Under a drone's nose hangs a tilting camera head, and this part carries it from a plate on soft dampers. Take the tilt axis at the head's middle as the datum. The head is 23.5 mm wide, weighs about 6 g, and its rear sweeps a radius of 11.9 as it tilts from level to straight down. A cap closes each side, with a 5 mm boss that reaches into the head along the axis. The caps measure 20.6 x 20.6, their rims stand 13.0 from the middle, and their screw seats at 16.0. The 1.6 mm screw holes are 5.5 behind and 6.9 above the axis, and 1.0 behind and 6.9 below it.

The plate's underside is 19.4 above the axis. It has 2 mm holes 11 behind the axis and 8.6 to each side, in sockets 3.3 mm wide and 1 deep. The screws are thread-forming: 1.4 x 4 in the caps, reaching 3.0 past their seats, and 1.7 x 5 in the plate, reaching 3.8 below its underside. The tilt drive reacts with up to 15 N mm. Make 20,000 a year.

Two thin cheeks and a bridge behind the head leave its view free. The cheeks are only 1.1 mm thick, because the head and the cap rims leave no more, so I use 30% glass-filled nylon for its stiffness. Two slides in the mould form the cheeks' outer sides with their holes and bosses.

The bridge lies above and behind the head. Its nearest edge is 12.5 mm from the axis, so the head's rear clears it by 0.6. A rib along its back edge gives it an L section against bending. Such an open section gains only about a third against twist, but the drive's 15 N mm stress it by no more than about 6 MPa (15 x 1.3 / 3.5 mm⁴), which the nylon bears easily.

Two posts, 3.2 mm thick, rise from the bridge into the plate's sockets, which take the torque of the screwdriver. Each has a 7 mm deep pilot hole.

On each cheek two bosses stand out to 16.0 for the cap's screws. A 5.1 mm hole lets the cap's boss through and locates it on the axis.

CAD program (build123d, mm):

```python
"""Camera yoke."""

import math
from build123d import *

PILOT_D = 1.3
PILOT_DEPTH = 4.8
TILT_AT = (0, -59.5, 14.6)
CHEEK_R = 10.3
CHEEK_IN = 11.9
CHEEK_SEAM = 13.0
CHEEK_PLAN = [(-CHEEK_R, -CHEEK_R, CHEEK_R - 0.1), (CHEEK_R, -CHEEK_R, 7), (CHEEK_R - 0.3, CHEEK_R, 1.5), (-CHEEK_R, CHEEK_R, CHEEK_R - 0.1)]
CHEEK_SCREWS, CHEEK_BOSS_X = [(5.5, 6.9), (1, -6.9)], 16
BRIDGE_Y, BRIDGE_Z, POST_X, POST_Y, POST_D = (8.8, 13.2), 8.9, 8.6, 11, 3.2
BRIDGE_TOP = CHEEK_R - 0.1
PIVOT_D = 5
DAMPER_PLATE_Z = 34


def slope(angle):
    return math.tan(math.radians(angle))


def rim(corners, z=0.0, inset=0.0):
    """The closed outline through corners (x, y, radius) at height z, moved inward by inset."""
    points = [Vector(c[0], c[1], z) for c in corners]
    way = math.copysign(1, sum(a.X * b.Y - b.X * a.Y for a, b in zip(points, points[1:] + points[:1])))
    ends = []
    for k, (point, corner) in enumerate(zip(points, corners)):
        a, b = (point - points[k - 1]).normalized(), (points[(k + 1) % len(points)] - point).normalized()
        point += Vector(-a.Y - b.Y, a.X + b.X) * (way * inset / (1 + a.dot(b)))
        half_turn = math.acos(max(-1, min(1, a.dot(b)))) / 2
        r = max(corner[2] - inset * math.copysign(1, a.cross(b).Z * way), 0.2) if len(corner) > 2 and corner[2] else 0
        run = r * math.tan(half_turn)
        ends.append((point - a * run, r and point + (b - a).normalized() * (r / math.cos(half_turn) - r), point + b * run))
    edges = []
    for (start, middle, end), following in zip(ends, ends[1:] + ends[:1]):
        if middle != 0:
            edges.append(Edge.make_three_point_arc(start, middle, end))
        if (following[0] - end).length > 1e-5:
            edges.append(Edge.make_line(end, following[0]))
    return Wire(edges)


def prism(corners, z0, z1, inset=0.0):
    return Solid.extrude(Face(rim(corners, z0, inset)), (0, 0, z1 - z0))


def profile(corners, x0, x1):
    """An outline in (y, z), extruded along x."""
    return prism(corners, x0, x1).transform_shape(Plane.YZ.reverse_transform)


def post(x, y, root, tip, d, draft=0.6):
    """A round boss or cored hole: d across at z = tip, wider toward z = root."""
    at = Plane((x, y, root), z_dir=(0, 0, math.copysign(1, tip - root)))
    height = abs(tip - root)
    return Solid.make_cone(d / 2 + height * slope(draft), d / 2, height, at) if draft else Solid.make_cylinder(d / 2, height, at)


def bore(x, y, z0, z1, d):
    return post(x, y, z0, z1, d, 0)


def pilot(x, y, mouth, way, depth=PILOT_DEPTH, d=PILOT_D):
    return post(x, y, mouth - way * 0.1, mouth + way * depth, d - 0.06, 0.8)


def placed(plane, *shapes):
    return [s.transform_shape(plane.reverse_transform) for s in shapes]


def both(*shapes):
    """Features of the left side, and their mirror images."""
    return [*shapes, *(s.mirror(Plane.YZ) for s in shapes)]


def pairs(*points):
    return [(side * x, y) for x, y in points for side in (1, -1)]


def join(*shapes):
    add(list(shapes))


def cut(*shapes):
    add(list(shapes), mode=Mode.SUBTRACT)


def along_y(*shapes):
    """Shapes built with z toward the lens, laid into the camera's frame."""
    return placed(Plane.XZ, *shapes)


def along_x(*shapes):
    return placed(Plane.YZ, *shapes)


def beyond_cheek():
    """All that lies outside the drafted inner face of the left cheek."""
    return along_y(prism([(CHEEK_IN + 0.14, -CHEEK_R - 2), (60, -CHEEK_R - 2), (60, CHEEK_R + 2), (CHEEK_IN - 0.12, CHEEK_R + 2)], -15, 13))[0]


top, (y0, y1) = DAMPER_PLATE_Z - TILT_AT[2], BRIDGE_Y
with BuildPart() as yoke:
    ear = [(CHEEK_R - 1, BRIDGE_Z - 5), (y1 - 0.06, BRIDGE_Z - 2), (y1, BRIDGE_TOP), (CHEEK_R - 2, BRIDGE_TOP)]  # carries the bridge, behind the sweep of the head
    plate = (profile(CHEEK_PLAN, CHEEK_IN - 0.5, CHEEK_SEAM).fuse(profile(ear, CHEEK_IN - 0.5, CHEEK_SEAM)) & beyond_cheek()).solid()
    join(*both(plate, *along_x(*(post(y, z, CHEEK_SEAM, CHEEK_BOSS_X, 2.9) for y, z in CHEEK_SCREWS))))
    join(profile([(y0, BRIDGE_TOP), (y1, BRIDGE_TOP), (y1 - 0.06, BRIDGE_Z - 2), (y1 - 1.1, BRIDGE_Z - 2), (y1 - 1.15, BRIDGE_Z), (y0 + 0.03, BRIDGE_Z)], -CHEEK_SEAM + 0.5, CHEEK_SEAM - 0.5))
    join(*(post(x, y, BRIDGE_Z + 0.5, top, POST_D) for x, y in pairs((POST_X, POST_Y))))
    cut(*(pilot(x, y, top, -1, 7) for x, y in pairs((POST_X, POST_Y))))
    cut(*both(*along_x(*(pilot(y, z, CHEEK_BOSS_X, -1, 3.6, 1.1) for y, z in CHEEK_SCREWS))))
    cut(*both(*along_x(bore(0, 0, 5, 20, PIVOT_D + 0.1))))

result = yoke.part
```
